- Houses five cable terminals and keeps them apart, 400 V between poles. One per unit, 30,000 a year.
- Datum: the bulkhead face it sits on; heights and offsets from the unit's axis.
- Tails: 2 x 6 mm, 11.25 mm off centre, at heights ±12.5 on both sides and 0 on the near side. They end 20.5 mm behind the face. A collar 6 x 10.8 mm and 4.5 high surrounds each.
- On each tail slides a steel cage, 10.6 mm wide and 14.1 long with its tongue, which reaches in to 1.2 mm off centre when the cage is open. It must not turn at 1.2 N m.
- M4 x 10 screws point inwards, axes 9.7 mm behind the face, tips 12.25 mm off centre, heads 8 mm wide and 3.1 high. They must stay captive, and are turned from the sides.
- Cores of 6 to 10 mm² enter from behind, centred 7.6 mm off centre.
- Fixing point: a 3.5 mm tapping screw, 8 mm to the far side.
- Room: 40.6 mm high, 59 mm wide.

Three terminals on one side and two on the other fit the height, and the free place on the far side takes the fixing screw in a well.

Each cage has a pocket 11.3 mm wide, 25.1 mm across and 19 mm deep. Its walls stop the cage turning and part neighbouring poles with at least 1.2 mm of solid polyamide. All pockets open to the front, so one core forms them, and the block simply pushes on over the cages.

The driver holes are 6.5 mm, smaller than the 8 mm screw heads. The heads therefore stay captive with about 0.4 mm of play, and when loosened they bear on the wall and push the cage open.

At the back, funnels 8.6 mm wide narrow to 5.4 mm. They lead the core in and shroud its insulation. A 2 mm deep seat behind each pocket holds the tail's tip clear of the entry. The block is 55.6 x 40 mm and drafted, so it slides between its neighbours.

The part in build123d (millimetres):

```python
"""Terminal block."""

from math import cos, radians, sin
from build123d import *

DRAFT = 0.6
WALL = 2.5
PLAY = 0.2
BAR_T = 2
POLE_PITCH = 7.5
ROW = 12.5
OUTER_Y = 1.5 * POLE_PITCH
BAR_W = 6
SLOT = (BAR_T + 0.2, BAR_W + 0.2)
CLEAR_D = 3.8
BLOCK_SCREW_Y = 8
COLLAR_L = 4.5
CAGE_L = 10
CAGE_T = 2
GUARD_KNEE = 1.3
GUARD_LEG = 2.9
GUARD_ANGLE = 45
GUARD_L = GUARD_KNEE + GUARD_LEG * cos(radians(GUARD_ANGLE)) + CAGE_T / 2 * sin(radians(GUARD_ANGLE))
BLOCK, POCKET, PARTITION, DRIVER_D = (55.6, 40), (25.1, 11.3), 1.4, 6.5
BLOCK_BACK, TAIL_SEAT, ENTRY_Y, ENTRY_D = 3, 2, 7.6, 5.4
FUNNEL_D, FUNNEL_L, FUNNEL_WALL = 8.6, 6, 1.3  # shrouds the core's insulation or a ferrule's collar
POCKET_L, POCKET_Y = COLLAR_L + CAGE_L + GUARD_L + 2 * PLAY, (POCKET[0] + PARTITION) / 2
TERMINAL_X = COLLAR_L + PLAY + CAGE_L / 2
TERMINALS = {"L1": (-1, ROW), "L2": (-1, -ROW), "L3": (1, -ROW), "N": (1, ROW), "PE": (-1, 0)}  # side and height


def across(x, y=0, z=0):
    """The plane square to the unit's axis."""
    return Plane((x, y, z), x_dir=(0, 1, 0), z_dir=(1, 0, 0))


def level(x, y=0, z=0):
    return Plane((x, y, z), x_dir=(1, 0, 0), z_dir=(0, 0, 1))


def drafted(plane, w, h, length, r=0, taper=DRAFT, both=False):
    """A block of w x h on a plane that narrows over its length."""
    with BuildPart() as block:
        with BuildSketch(plane):
            RectangleRounded(w, h, r) if r else Rectangle(w, h)
        extrude(amount=length)
        if taper:
            sides = block.faces().sort_by(Axis(plane.origin, plane.z_dir))[1:-1]
            draft(sides, plane, taper if length > 0 else -taper)
        if both:
            mirror(about=plane)
    return block.part


def terminal_pocket(side, z):
    """The room of a cage, with a seat that keeps the tail's tip clear of the entry."""
    with BuildPart() as room:
        add(drafted(across(0, side * POCKET_Y, z), *POCKET, POCKET_L, 0.6))
        add(drafted(across(POCKET_L, side * OUTER_Y, z), *SLOT, TAIL_SEAT))
    return room.part


back = POCKET_L + BLOCK_BACK
with BuildPart() as block:
    add(drafted(across(0), *BLOCK, back, 2.5))
    for side, z in TERMINALS.values():  # pocket, funnel for the core, hole for the screwdriver
        add(terminal_pocket(side, z), mode=Mode.SUBTRACT)
        with BuildSketch(across(back, side * ENTRY_Y, z)):
            Circle(FUNNEL_D / 2 + FUNNEL_WALL)
        extrude(amount=FUNNEL_L, taper=DRAFT)
        with BuildSketch(level(back, side * ENTRY_Y, z)):
            Polygon((-BLOCK_BACK, 0), (FUNNEL_L, 0), (FUNNEL_L, FUNNEL_D / 2), (2, FUNNEL_D / 2 - 0.1),
                    (0, ENTRY_D / 2), (-BLOCK_BACK, ENTRY_D / 2), align=None)
        revolve(axis=Axis((0, side * ENTRY_Y, z), (1, 0, 0)), mode=Mode.SUBTRACT)
        with Locations((TERMINAL_X, side * BLOCK[0] / 2, z)):
            Cylinder(DRIVER_D / 2, 4 * WALL, rotation=(90, 0, 0), mode=Mode.SUBTRACT)
    add(drafted(across(back, POCKET_Y), POCKET[0], POCKET[1] - 1, WALL - back, 0.6), mode=Mode.SUBTRACT)  # screw well
    with Locations(across(WALL, BLOCK_SCREW_Y)):
        Hole(CLEAR_D / 2, WALL)

result = block.part
```
